This is the body shell of a clockwork tin robot, 20,000 a year, in editions that differ only in the decoration round all four sides. Datum: the middle of the floor plate's top.

- The floor plate below is 41 × 31 mm and 0.5 thick. In front and back it has a flap, 25 wide, that stands 3.25 above its top and 0.25 outside the shell. The shell must be fixed to it. Legs 21 deep stand under both its flanks, centred.
- A shoulder cap sits 63 up. Eight tabs point down from it, 3.2 wide and 0.23 thick, 0.35 inside the shell's outline: at 6.5 either side of the middle in front and back, and at 5 in the flanks.
- A 2 mm shoulder rod crosses at 57.3 up, 4.5 behind the middle. It has a knurl of 2.1 at the left flank, where it must not turn. Springs press each flank with 6 N.
- A key shank, 4.5 thick, enters the left flank 18.8 up, 3 ahead of the middle.
- The motor inside needs 39 × 29.2 about the middle; its arbor ends 19.5 to the left.

Decoration that runs round four sides is easiest to print on flat sheet, so the shell is one blanked band of 0.23 mm tinned steel, wrapped round a mandrel with corners of 1.02 mm, which makes them 1.25 mm outside. It leaves 40.5 × 30.5 mm inside for the motor.

The ends lap at the back. The inner one is set in by 0.26 mm, so that the outside stays flush, and three tabs close the seam. Lap and folded tabs take 0.5 mm of the depth there, which leaves 14.8 mm behind the middle, where the motor needs half of its 29.2, or 14.6. It clears by 0.2 mm.

The top edge turns in by 3 mm as a rim, notched for the cap's eight tabs. Four tabs at the bottom fold under the floor. They sit 12.4 mm from the middle: the leg ends at 10.5 and the corner begins at 14.25, which just leaves room for 3.2 mm.

The rod's hole is 2.05 in the left flank, where the 2.1 knurl bites, and 2.15 in the right. The key gets a 7 mm hole.

CAD program (build123d, mm):

```python
"""Torso. One band, folded round four corners and lapped at the back."""

from math import cos, pi, radians, sin
from build123d import *

TIN = 0.23  # tinplate of the shells
BEND_R = TIN
TAB_R = TIN / 2
TAB_W = 3.2
TAB_L = 2.2
TAB_CORNER_R = 1
TAB_PLAY = 0.15
SLOT_L = TAB_W + 2 * TAB_PLAY
SLOT_W = TIN + 2 * TAB_R
FOOT_TOP = 6
LEG_H = 42.2
FLOOR_Z = FOOT_TOP + LEG_H
FLOOR_T = 0.5  # it carries the motor
TORSO_Z = FLOOR_Z + FLOOR_T
TORSO_W = 41
TORSO_D = 31
TORSO_H = 63
TORSO_CORNER_R = 1.25
TORSO_RIM_W = 3
TORSO_RIM_RELIEF = 0.5
TORSO_TAB_Y = 12.4  # on the flanks, between leg and corner
SEAM_LAP = (-2.5, 3.5)
SEAM_CLEAR = 3  # of the rim, either side of the seam
SEAM_JOGGLE = 30
SEAM_STEP = TIN + 0.03
SEAM_TAB_Z = (8, 31, 54)
KEY_HOLE = 7
CAP_INSET = TIN + TAB_R
CAP_TAB_X = 6.5
CAP_TAB_Y = 5
SHOULDER_Y = 4.5
SHOULDER_Z = 106
ROD_HOLE = 2.15
ROD_GRIP = 2.05  # the hole in which the knurl bites
ARBOR_Y = -3
ARBOR_Z = 67.5
X, Y, Z = Vector(1, 0, 0), Vector(0, 1, 0), Vector(0, 0, 1)
SIDES = (1, -1)
ON_BASE = (Align.CENTER, Align.CENTER, Align.MIN)


def flap(root, heading, toward, width, path, t=TIN, r=BEND_R, corner=0.0):
    """A strip that leaves a sheet's edge at root, in the middle of its thickness. path: a straight, an angle, a straight and so on."""
    plane = Plane(origin=root, x_dir=heading, z_dir=toward)
    with BuildPart() as strip:
        for k, step in enumerate(path):
            if k % 2:
                way = 1 if step > 0 else -1
                axis = Axis(plane.origin + plane.z_dir * way * (r + t / 2), plane.y_dir * -way)
                with BuildSketch(Plane(plane.origin, plane.y_dir, plane.x_dir)):
                    Rectangle(width, t)
                revolve(axis=axis, revolution_arc=abs(step))
                arm, heading, toward = (v.rotate(axis, abs(step)) for v in (plane.origin - axis.position, plane.x_dir, plane.z_dir))
                plane = Plane(axis.position + arm, heading, toward)
            elif step > 1e-6:
                with BuildSketch(plane) as land:
                    Rectangle(step, width, align=(Align.MIN, Align.CENTER))
                    if corner and k == len(path) - 1:
                        fillet(land.vertices().group_by(Axis.X)[-1], corner)
                extrude(amount=t / 2, both=True)
                plane = Plane(plane.origin + plane.x_dir * step, plane.x_dir, plane.z_dir)
    return strip.part


def joggle_run(step, angle, t=TIN, r=BEND_R):
    """The straight between the two bends of a joggle."""
    return (step - (2 * r + t) * (1 - cos(radians(angle)))) / sin(radians(angle))


def tab_path(rise, folded, length=TAB_L, t=TIN):
    """Through what the tab holds, then flat over it; straight as it leaves the press."""
    return [rise - t / 2, 90, length] if folded else [rise - t / 2 + pi / 2 * t + length]


def tab(root, heading, toward, folded, rise=TIN, width=TAB_W, t=TIN):
    return flap(root, heading, toward, width, tab_path(rise, folded, t=t), t, t / 2, TAB_CORNER_R)


CAP_TABS = [(Vector(x * CAP_TAB_X, s * TORSO_D / 2), Y * -s) for s in SIDES for x in SIDES] + [(Vector(s * TORSO_W / 2, y * CAP_TAB_Y), X * -s) for s in SIDES for y in SIDES]  # on the wall's outside, way in
folded = True

high, r = TORSO_H - BEND_R - TIN, TORSO_CORNER_R - TIN
wide, deep = TORSO_W - 2 * TORSO_CORNER_R, TORSO_D - 2 * TORSO_CORNER_R
wall_x, wall_y = (TORSO_W - TIN) / 2, (TORSO_D - TIN) / 2
rim, rim_end = [0, 90, TORSO_RIM_W - BEND_R - TIN], wide / 2 - TORSO_RIM_RELIEF
with BuildPart() as torso:
    with Locations((0, -wall_y, 0)):
        Box(wide, TIN, high, align=ON_BASE)
    add(flap((wide / 2, -wall_y, high / 2), X, Y, high, [0, 90, deep, 90, wide / 2 - TIN], r=r))
    add(flap((-wide / 2, -wall_y, high / 2), -X, Y, high, [0, 90, deep, 90, wide / 2 + SEAM_LAP[0]], r=r))
    # Seam
    add(flap((SEAM_LAP[0], wall_y, high / 2), X, -Y, high, [0, SEAM_JOGGLE, joggle_run(SEAM_STEP, SEAM_JOGGLE), -SEAM_JOGGLE, SEAM_LAP[1] - SEAM_LAP[0]]))
    with Locations(*[(0, wall_y - SEAM_STEP, z) for z in SEAM_TAB_Z]):
        Box(SLOT_W, TIN, SLOT_L, mode=Mode.SUBTRACT)
    for z in SEAM_TAB_Z:
        add(flap((TIN, wall_y, z), -X, -Y, TAB_W, [0, 90, *tab_path(SEAM_STEP - TAB_R, folded)], r=TAB_R, corner=TAB_CORNER_R))
    # Rim, slotted for the cap's tabs
    add(flap((0, -wall_y, high), Z, Y, 2 * rim_end, rim))
    for s in SIDES:
        add(flap((s * wall_x, 0, high), Z, X * -s, TORSO_D - 2 * (TORSO_RIM_W + TORSO_RIM_RELIEF), rim))
        add(flap((s * (rim_end + SEAM_CLEAR) / 2, wall_y, high), Z, -Y, rim_end - SEAM_CLEAR, rim))
    with Locations(*[Plane(at + Z * high, inward, Z).location for at, inward in CAP_TABS]):
        Box(2 * (CAP_INSET + TIN + TAB_R), SLOT_L, 1, align=ON_BASE, mode=Mode.SUBTRACT)
    with BuildSketch(Plane.YZ):
        with Locations((SHOULDER_Y, SHOULDER_Z - TORSO_Z)):
            Circle(ROD_HOLE / 2)
    extrude(amount=-TORSO_W, mode=Mode.SUBTRACT)
    with BuildSketch(Plane.YZ):
        with Locations((SHOULDER_Y, SHOULDER_Z - TORSO_Z)):
            Circle(ROD_GRIP / 2)
        with Locations((ARBOR_Y, ARBOR_Z - TORSO_Z)):
            Circle(KEY_HOLE / 2)
    extrude(amount=TORSO_W, mode=Mode.SUBTRACT)
    for s in SIDES:
        for y in SIDES:  # under the floor
            add(tab((s * wall_x, y * TORSO_TAB_Y, 0), -Z, X * -s, folded, FLOOR_T))

result = torso.part
```
